Ten of these per toy car tie angled connectors to its frame and beams; that makes 200,000 a year.

Take the joint face as zero. On one side is a wall 8 mm thick with a round 4.8 mm hole, recessed 6.2 mm wide and 0.8 deep at each end. A lead-in widens the hole to 5.04 mm over the last 0.25 mm before each recess. Three of the ten walls, at the frame's front, differ at the far end: there the hole has a plain edge, and a groove 6.4 mm wide and 0.8 deep is the recess. On the other is a connector with a cross-shaped hole 8 mm deep, 4.77 mm across and with 1.77 mm slots. The two faces must meet flush.

The connectors carry the front wing, which meets walls first: the whole car weighs 380 g and runs at 0.36 m/s, so 0.025 J per bump. The piece must not turn in the connector. Children push it in and pull it out with their fingers.

Each end follows its own hole. The cross end is 4.8 mm over arms of 1.8, so it is squeezed by 0.03 mm and can't turn. It is 7.5 mm long, which leaves 0.5 mm at the bottom of the hole, and its tip has a 0.4 mm chamfer to find the way in.

The round end is 4.76 mm and bored to 3.2. A 6 mm slot splits it into two arms with a 5.2 mm lip, which opens in the far recess. Its 30 degree back lets fingers pull it out. On the three plain edges at the frame's front that back keeps each arm sprung in by 0.09 mm, which draws the faces together. A collar of 6 x 0.7 mm lies in the near recess, so the faces meet.

Nylon suits both the springing arms and the bumps. The bore stops 1 mm above the joint, so the cross stays solid where it bends. One core slide forms the bore in an otherwise plain two-plate mould.

The model, in CadQuery:

```python
"""Axle pin."""

import math
import cadquery as cq

GRID = 8
CBORE_H = 0.8
AXLE_D = 4.8
AXLE_ARM = 1.8
PIN_D, PIN_BORE, COLLAR_D, COLLAR_H = 4.76, 3.2, 6, 0.7
LIP_D, LIP_FLATS, NOSE_D, SLOT_W, SLOT_L = 5.2, 4.84, 4.5, 1.2, 6
LIP_RAMP, LIP_LAND = 30, 0.1  # the lip's back slopes so that fingers pull the pin out again
LIP_RISE = (LIP_D - PIN_D) / 2 / math.tan(math.radians(LIP_RAMP))
GRIP = GRID - CBORE_H - 0.2  # the lip starts in the hole's lead-in


def turned(points):
    """A profile of (radius, z) points, to be revolved about z."""
    return cq.Workplane("XZ").polyline(points).close()


def cross():
    """The section of a cross axle."""
    return (
        cq.Sketch()
        .rect(GRID, AXLE_ARM)
        .rect(AXLE_ARM, GRID)
        .circle(AXLE_D / 2, mode="i")
        .clean()
    )


def pin_end(length, grip):
    """The outline of a pin's end; the snap lip begins after grip."""
    return [
        (PIN_D / 2, grip),
        (LIP_D / 2, grip + LIP_RISE),
        (LIP_D / 2, grip + LIP_RISE + LIP_LAND),
        (NOSE_D / 2, length - 0.05),
        (PIN_BORE / 2, length - 0.05),
    ]


def shank(outline, collar):
    """The revolved outline and a collar between those heights. Lips are oval, as the arms spring one way only; the collar's flats take the gate."""
    oval = cq.Workplane("XY").slot2D(LIP_D + 0.04, LIP_FLATS).extrude(2 * GRID, both=True)
    ring = (
        cq.Workplane("XY", origin=(0, 0, collar[0]))
        .circle(COLLAR_D / 2)
        .circle(PIN_BORE / 2 + 0.2)
        .extrude(collar[1] - collar[0])
        .intersect(cq.Workplane("XY").box(GRID, LIP_FLATS, 4 * GRID))
    )
    return turned(outline).revolve(360, (0, 0, 0), (0, 1, 0)).intersect(oval).union(ring)


body = shank(
    [(0, 0), (PIN_D / 2, 0), *pin_end(GRID, GRIP), (PIN_BORE / 2, 1), (0, 1)],
    (0, COLLAR_H),
)
slot = cq.Workplane("XY", origin=(0, 0, GRID - SLOT_L)).box(
    SLOT_W, GRID, SLOT_L, centered=(True, True, False)
)
axle = cq.Workplane("XY").placeSketch(cross()).extrude(0.5 - GRID)

result = body.cut(slot).union(axle).faces("<Z").edges("%CIRCLE").chamfer(0.4)
```
